Job: carry one end of a floor brush that turns under water, in sand, with no one to grease it.

Datum is the brush's axis, 44 mm above the floor. The journal is 11.9 mm in diameter, and its shoulder ends 11.5 mm inboard of the carriage's side plate. The brush grows about 1 mm at each end in warm water and must not bind. The side plate's lower edge is 44 mm above the axis. Two M6 screws, 30 mm apart and 60 mm above the axis, come through vertical slots in the plate that allow ±3 mm of height setting. They end in a tapped strap of 46 × 16 mm on the block's inner face. At one end a belt pulls the journal aft with 38 N. Both ends use the same piece: 60 a year.

Acetal serves as bracket and bearing in one. It runs wet against stainless steel, takes up little water and needs no grease or separate bush. The block is laser-cut from 10 mm plate, and its 12 mm bore is then drilled and reamed.

With 10 mm of thickness, 1.5 mm stays free to the journal's shoulder, more than the brush grows. The bearing pressure is 38 / (11.9 × 10) = 0.3 MPa.

The leg below the side plate is 28 mm wide and ends in a round foot of 14 mm radius. The foot stays at least 27 mm off the floor and leaves 8 mm of material round the bore. The belt's pull bends the leg with 38 × 60 / 1,307 mm³ = 1.7 MPa. Above, the block widens to 50 mm, so that the whole strap bears on it. Its screw holes are round, since the slots in the plate do the setting. The outline is symmetrical and fits either side.

The part in CadQuery (millimetres):

```python
"""Brush block, drawn lying flat: the origin is on the brush's axis, at half the thickness; y points up and z along the axis. Names in Z are heights above the floor."""

import cadquery as cq

BOTH = (-1, 1)
CLEAR = {3: 3.4, 4: 4.5, 5: 5.5, 6: 6.6, 8: 9, 10: 10.5}  # clearance holes
PIN = 12
BRUSH_D = 88
BLOCK_THICK = 10
BLOCK_BOLTS = 30
BLOCK_BOLT_Z = 104
BLOCK_FOOT = 14


def side_block(centre_z):
    """White acetal, inside a side plate; about its round foot."""
    top, half = BLOCK_BOLT_Z - centre_z, BLOCK_BOLTS / 2 + 10
    return (
        cq.Workplane("XY")
        .moveTo(-BLOCK_FOOT, 0)
        .threePointArc((0, -BLOCK_FOOT), (BLOCK_FOOT, 0))
        .lineTo(BLOCK_FOOT, top - 26)
        .lineTo(half, top - 13)
        .lineTo(half, top + 13)
        .lineTo(-half, top + 13)
        .lineTo(-half, top - 13)
        .lineTo(-BLOCK_FOOT, top - 26)
        .close()
        .extrude(BLOCK_THICK / 2, both=True)
        .edges("|Z")
        .filter(lambda e: abs(e.Center().y - (top - 26)) < 0.1)
        .fillet(10)
        .edges("|Z")
        .filter(lambda e: e.Center().y > top - 14)
        .fillet(6)
    )


BRUSH_Z = BRUSH_D / 2


def block_holes(centre_z):
    return [(side * BLOCK_BOLTS / 2, BLOCK_BOLT_Z - centre_z) for side in BOTH]


result = (
    side_block(BRUSH_Z)
    .faces(">Z")
    .workplane(origin=(0, 0, 0))
    .hole(PIN)
    .faces(">Z")
    .workplane(origin=(0, 0, 0))
    .pushPoints(block_holes(BRUSH_Z))
    .hole(CLEAR[6])
)
```
